A small motor with 0.024 N m of continuous torque at up to 16,000 rpm must break up to 1 litre of pesticide a minute into even droplets, and this part, 12,000 a year, does the throwing. The motor's 4 mm shaft points down, has a flat 1.5 mm from its axis over its last 6.7 mm, and an M2 thread in its end face, which is the datum (z = 0, in mm). Liquid comes down through a fixed collar with an 8.4 mm bore that ends at z = 1 and is fed from the side above z = 7.9, and a shroud's rim, 54.4 across inside, hangs round it at z = 2.2.

Torque sets the diameter. Throwing 1 l/min off a radius of 26.5 mm at 16,000 rpm takes 0.0167 kg/s × 1,676 rad/s × 0.0265² = 0.020 N m, which leaves a sixth of the motor's torque in hand. So the disc is 53 mm across.

Acetal resists the liquids, is light and moulds accurately. The rim runs at 44 m/s, where the spin stress is only a few MPa.

The plate is 1.8 mm thick. A hub of 7.6 mm stands up inside the collar and leaves a 0.4 mm gap all round for the liquid. Twelve radial ribs, 1.2 mm high, drag the film up to speed, and 48 teeth on the rim split it into threads that break into droplets. The hub's bore has a flat to match the shaft. The plate's floor rests on the shaft's end, and an M2 screw through a 2.2 mm hole holds it there.

CAD program (FreeCAD, mm):

```python
"""Disc. The shaft's end face, z = 0 in the brief, is at z = -96.2 here."""

import math
import FreeCAD as App
import Part
from FreeCAD import Vector

SPIN_SHAFT = 4
SPIN_FLAT = 1.5
DISC_D, DISC_Z, DISC_FACE, DISC_HUB_D, DISC_HUB_TOP, DISC_TEETH, DISC_RIBS = 53, -98, -96.2, 7.6, -90, 48, 12


def tan(degrees):
    return math.tan(math.radians(degrees))


def ring(radius, count, start=0):
    """Points evenly spaced on a circle."""
    return [(radius * math.cos(a), radius * math.sin(a)) for a in (math.radians(start + 360 * k / count) for k in range(count))]


def oblong(length, width, x=0, y=0):
    return [(x + u * length / 2, y + v * width / 2) for u, v in ((1, 1), (-1, 1), (-1, -1), (1, -1))]


def outline(points, z):
    """A closed wire from corners (x, y) at height z."""
    return Part.makePolygon([Vector(x, y, z) for x, y in points + points[:1]])


def flatted(d, flat, start, end):
    """A round shaft or bore with a flat at x = flat."""
    shaft = Part.makeCylinder(d / 2, end - start, Vector(0, 0, start))
    return shaft.cut(Part.makeBox(d, 2 * d, end - start, Vector(flat, -d, start)))


teeth = [p for pair in zip(ring(DISC_D / 2, DISC_TEETH), ring(DISC_D / 2 - 1.2, DISC_TEETH, 180 / DISC_TEETH)) for p in pair]
disc = Part.Face(outline(teeth, DISC_Z)).extrude(Vector(0, 0, DISC_FACE - DISC_Z))

hub_height = DISC_HUB_TOP - DISC_FACE
hub = Part.makeCone(DISC_HUB_D / 2, DISC_HUB_D / 2 - hub_height * tan(1), hub_height, Vector(0, 0, DISC_FACE))

# vanes that carry the film to the teeth
inset = 1.2 * tan(3)
foot = outline(oblong(13, 1, 17.5), DISC_FACE)
head = outline(oblong(13 - 2 * inset, 1 - 2 * inset, 17.5), DISC_FACE + 1.2)
vane = Part.makeLoft([foot, head], True, True)
vanes = [vane.rotated(Vector(0, 0, 0), Vector(0, 0, 1), 360 * k / DISC_RIBS) for k in range(DISC_RIBS)]

disc = disc.fuse([hub] + vanes).removeSplitter()
disc = disc.cut(flatted(SPIN_SHAFT + 0.1, SPIN_FLAT + 0.05, DISC_FACE, DISC_HUB_TOP))
disc = disc.cut(Part.makeCylinder(2.2 / 2, DISC_FACE - DISC_Z, Vector(0, 0, DISC_Z)))

result = disc
Part.show(result)
```
